Two lapped steel levers of a surgical hand instrument turn on this part, which carries up to 2,400 N across its axis and must come out with a hand tool for service. Measured from the plane where the levers meet, the turning lever is 3 mm thick round a 7 mm bore, whose outer mouth has a 0.3 mm chamfer, and beyond that has a recess 9.7 mm across and 2 mm deep; the fixed lever has a 7 mm seat 1 mm deep, then an M5 × 0.5 thread out to its face at 5 mm. The turning lever needs about 0.03 mm of play, both sideways and on the diameter, nothing may stand proud of either face, and the 3,000 made each year are washed, oiled and steamed at 134 °C.

A shouldered screw does this in one piece. Its journal is 6.97 mm across and runs 4.03 mm from the underside of the head to the shoulder. The shoulder seats in the fixed lever, so the 0.03 mm of side play is ground into the pin and tightening cannot take it away. The pin is tightened to 6 N m, or the turning lever would work it loose: at a friction of 0.15 the lever drags the journal round with up to 0.15 × 2,400 N × 3.5 mm = 1.3 N m, while thread and shoulder, clamped with about 6.4 kN, take about 5 N m to undo.

The 1 mm seat is the most heavily pressed place: 2,400/(7 × 1) = 343 MPa, which suits hardened 420 stainless. The pin is turned, threaded and slotted soft, then hardened. Journal, shoulder and head underside are ground afterwards.

The head is 9.5 mm across and just under 2 mm thick, flush in its recess, with a driver slot 1.2 mm wide and 1 mm deep. A 0.2 mm fillet under it fits inside the bore's chamfer. A relief 1 mm wide and 0.35 mm deep lets the thread finish before the shoulder. The far end is flush, with a 0.3 mm chamfer.

The model, in FreeCAD:

```python
"""Pivot pin."""

import math

import FreeCAD as App
import Part
from FreeCAD import Vector

JOINT_T = 10
PIN_THREAD = 5
BORE, PIN_PLAY, SIDE_PLAY, SPIGOT = 7, 0.03, 0.03, 1
PIN_HEAD = 9.5
RECESS_DEPTH = 2
PIN_SLOT, GROOVE_W, GROOVE_DEPTH = 1.2, 1, 0.35  # driver slot and thread relief
HEAD_FILLET = 0.2  # under the head; the mouth of the bore is chamfered to clear it
HEAD_Z = RECESS_DEPTH - JOINT_T / 2 - SIDE_PLAY
POINT = 0.3
DRIVE_DEPTH = 1

r, thread, end = (BORE - PIN_PLAY) / 2, PIN_THREAD / 2, JOINT_T / 2
fillet_start = Vector(r + HEAD_FILLET, 0, HEAD_Z)
fillet_end = Vector(r, 0, HEAD_Z + HEAD_FILLET)
d = HEAD_FILLET * (1 - math.sqrt(0.5))
fillet_mid = Vector(r + d, 0, HEAD_Z + d)

head = Part.makePolygon([
    Vector(0, 0, -end),
    Vector(PIN_HEAD / 2, 0, -end),
    Vector(PIN_HEAD / 2, 0, HEAD_Z),
    fillet_start,
])
fillet = Part.Arc(fillet_start, fillet_mid, fillet_end).toShape()
shank = Part.makePolygon([
    fillet_end,
    Vector(r, 0, SPIGOT),
    Vector(thread - GROOVE_DEPTH, 0, SPIGOT),
    Vector(thread - GROOVE_DEPTH, 0, SPIGOT + GROOVE_W),
    Vector(thread, 0, SPIGOT + GROOVE_W),
    Vector(thread, 0, end - POINT),
    Vector(thread - POINT, 0, end),
    Vector(0, 0, end),
    Vector(0, 0, -end),
])
profile = Part.Face(Part.Wire(head.Edges + [fillet] + shank.Edges))
pin = profile.revolve(Vector(0, 0, 0), Vector(0, 0, 1), 360)

slot = Part.makeBox(
    PIN_SLOT, 2 * PIN_HEAD, 2 * DRIVE_DEPTH,
    Vector(-PIN_SLOT / 2, -PIN_HEAD, -end - DRIVE_DEPTH),
)

result = pin.cut(slot)
Part.show(result)
```
